- Job: close the back of a welded control cabinet, let the mains lead in and the warm air out.
- Datum: middle of the back face, 420 above the floor; u to the left as seen from the front, v up.
- The frame's rear posts are 40 mm square tube with 6 mm corner radii; their outer sides stand at u = ±360.
- The floor plate's upper face lies at v = −318, the top plate's underside at v = +318. Both plates end flush with the back of the posts.
- An M20 cable gland for the mains lead goes at (260, −250).
- A 126 mm square louvred filter sits on the outside at (0, 130), held by M4 screws on 105 × 105.
- People pass behind the cabinet and touch this face.
- Yearly need: 200.

This panel lies on the outside of the frame, so it need not fit into an opening. At 708 mm wide it ends 6 mm inside each post's outer side, just where the tube's corner radius begins, and so lies on the flat for welding. At 632 mm high it leaves 2 mm to the floor plate's upper face and to the top plate.

It carries only a gland and a filter, so 1.5 mm DC01 sheet is enough. Laser cutting makes the outline and all openings in one go, with no tool.

The gland gets a 20.5 mm hole. Behind the filter are 13 slots, 4.5 mm wide at 8 mm pitch, and four 4.5 mm screw holes. The slots pass the air but no finger if the filter is off. The cut edges lie open to hands, so they are deburred before coating.

CAD program (FreeCAD, mm):

```python
"""Back panel."""

import math
import FreeCAD as App
import Part
from FreeCAD import Vector

TABLE = 750  # top of the cabinet
CLEAR = {2.5: 2.9, 3: 3.4, 4: 4.5, 5: 5.5, 6: 6.6, 8: 9, 10: 11, 12: 13.5, 16: 17.5}


def grid(du, dv, u=0, v=0):
    return [(u - du / 2, v - dv / 2), (u + du / 2, v - dv / 2), (u + du / 2, v + dv / 2), (u - du / 2, v + dv / 2)]


def oblong(u0, u1, v0, v1, z):
    """A face with round ends that fills u0..u1, v0..v1 at height z."""
    r = (v1 - v0) / 2
    v = (v0 + v1) / 2
    a, b = Vector(u0 + r, v0, z), Vector(u1 - r, v0, z)
    c, d = Vector(u1 - r, v1, z), Vector(u0 + r, v1, z)
    return Part.Face(Part.Wire([
        Part.LineSegment(a, b).toShape(),
        Part.Arc(b, Vector(u1, v, z), c).toShape(),
        Part.LineSegment(c, d).toShape(),
        Part.Arc(d, Vector(u0, v, z), a).toShape(),
    ]))


def plain_holes(points, d, low, high):
    return [Part.makeCylinder(d / 2, high - low, Vector(u, v, low)) for u, v in points]


def shifted(points, u, v):
    return [(a + u, b + v) for a, b in points]


SIDE = 360
SKIN = 1.5
DECK = 12
FLOOR = 90
UNDER_TOP = TABLE - DECK
FAN_SCREWS = grid(105, 105)
MAINS_GLAND = (260, -250)
OUTLET = (0, 130)


def air_slots(u, v, low, high):
    slots = []
    for row in range(-48, 49, 8):
        half = round(math.sqrt(56**2 - row**2))
        face = oblong(u - half, u + half, v + row - 2.25, v + row + 2.25, low)
        slots.append(face.extrude(Vector(0, 0, high - low)))
    return slots


width = 2 * SIDE - 12
height = UNDER_TOP - FLOOR - 16
panel = Part.makeBox(width, height, SKIN, Vector(-width / 2, -height / 2, 0))
panel = panel.cut(
    plain_holes([MAINS_GLAND], 20.5, 0, SKIN)
    + plain_holes(shifted(FAN_SCREWS, *OUTLET), CLEAR[4], 0, SKIN)
    + air_slots(*OUTLET, 0, SKIN)
)

result = panel
Part.show(result)
```
